- Carries everything that enters a robot's base from outside, and a small circuit board within.
- Datum: the plate's centre, seen from outside, x right, y up.
- Base: a rear face 129 × 160 mm with a window 110 × 116 mm. M4 threads lie at (±56, ±64) and (0, ±64). Foam 3 mm thick seals the joint, squeezed to 2 mm.
- Power connector, centred at (38, 0): a contact insert of 32 × 78 mm passes through, and M4 screws from outside sit 32 × 103 mm apart.
- Air fitting, M8 × 1, at (−42, −38).
- Earth screw, M4, at (−18, −48).
- Board: four clinch standoffs for 4.2 mm holes, 28 × 52 mm apart round (−34, 6).
- Plugging forces and tugs on a 14 mm cable; coolant outside.
- 10,000 a year.

Three things screw in from outside, and plain holes with nuts behind them would be harder to seal. So the plate itself takes the threads. At 4 mm thick it gives the M8 × 1 fitting four turns and the M4 screws nearly six, and it stays flat against the foam when someone pulls on the cable.

The plate is 124 × 140 mm, which leaves a 7 mm seat each side of the window. The connector's cut-out is 34 × 82 mm, 1 mm clear of the insert at each side. Its outer edge lines up with the window's edge, so the full seat remains for the gasket, save at the connector's two outer threads, which reach 1 mm into it and leave 6 mm. Six plain 4.5 mm holes fix the plate, and four of 4.2 mm take the standoffs.

Every feature is a hole in a flat sheet, so S235 is pierced and blanked, then tapped. Only the five core holes for M4 are drilled, as 3.3 mm is too slender for a plain punch in 4 mm sheet. Steel clinch standoffs need sheet of about 150 HB at most, which flows round them. S355 may reach 630 MPa, about 185 HB, while S235 has 510 MPa at most, about 150 HB, and is just as stiff. Tumbling takes off the burrs that would cut leads, and the zinc coat conducts at the earth screw.

CAD program (CadQuery, mm):

```python
"""Connector plate, seen from outside: x right, y up, z outward. The origin lies 82 mm under the plate's centre, on its inner face."""

import cadquery as cq

PANEL_W, PANEL_H, PANEL_T, PANEL_Z = 124, 140, 4, 82
HOOD_Y = -38
BATTERY_BOARD = (36, 60)
BOARD_EDGE = 4
BATTERY_BOARD_AT = (34, 88)
CLEAR = {2.5: 2.9, 3: 3.4, 4: 4.5, 5: 5.5, 6: 6.6, 10: 11, 12: 13.5}


def corners(w, h, u=0, v=0):
    return [(u + a * w / 2, v + b * h / 2) for a, b in ((1, 1), (-1, 1), (-1, -1), (1, -1))]


PANEL_SCREWS = [*corners(PANEL_W - 12, PANEL_H - 12, 0, PANEL_Z), (0, PANEL_Z + PANEL_H / 2 - 6), (0, PANEL_Z - PANEL_H / 2 + 6)]
SOCKET_SCREWS = corners(32, 103)  # a size 16 B bulkhead housing to EN 175301-801
AIR_INLET, EARTH_STUD = (42, 44), (18, 34)
BATTERY_BOARD_HOLES = corners(*(size - 2 * BOARD_EDGE for size in BATTERY_BOARD))
SOCKET_CUTOUT = (34, 82)
# HOOD_Y and the places of fitting, earth screw and board count to the left, so their signs turn
PANEL_THREADS = [*((u - HOOD_Y, v + PANEL_Z, 4) for u, v in SOCKET_SCREWS), (-EARTH_STUD[0], EARTH_STUD[1], 4), (-AIR_INLET[0], AIR_INLET[1], 8)]
STANDOFF_D = 4.2  # the standoffs are clinched, so the sheet is S235, as S355 may be too hard to flow round them
BOARD_STANDOFFS = [(BATTERY_BOARD_AT[0] + u, BATTERY_BOARD_AT[1] + v) for u, v in BATTERY_BOARD_HOLES]

socket_cutout = (
    cq.Workplane("XY")
    .moveTo(-HOOD_Y, PANEL_Z)
    .rect(*SOCKET_CUTOUT)
    .extrude(PANEL_T)
    .edges("|Z")
    .fillet(3)
)

plate = (
    cq.Workplane("XY")
    .moveTo(0, PANEL_Z)
    .rect(PANEL_W, PANEL_H)
    .extrude(PANEL_T)
    .edges("|Z")
    .fillet(8)
    .cut(socket_cutout)
    .pushPoints(PANEL_SCREWS)
    .circle(CLEAR[4] / 2)
    .cutBlind(PANEL_T)
    .pushPoints([(-y, z) for y, z in BOARD_STANDOFFS])
    .circle(STANDOFF_D / 2)
    .cutBlind(PANEL_T)
)
for u, v, m in PANEL_THREADS:
    plate = plate.pushPoints([(u, v)]).circle(m / 2).cutBlind(PANEL_T)

result = plate
```
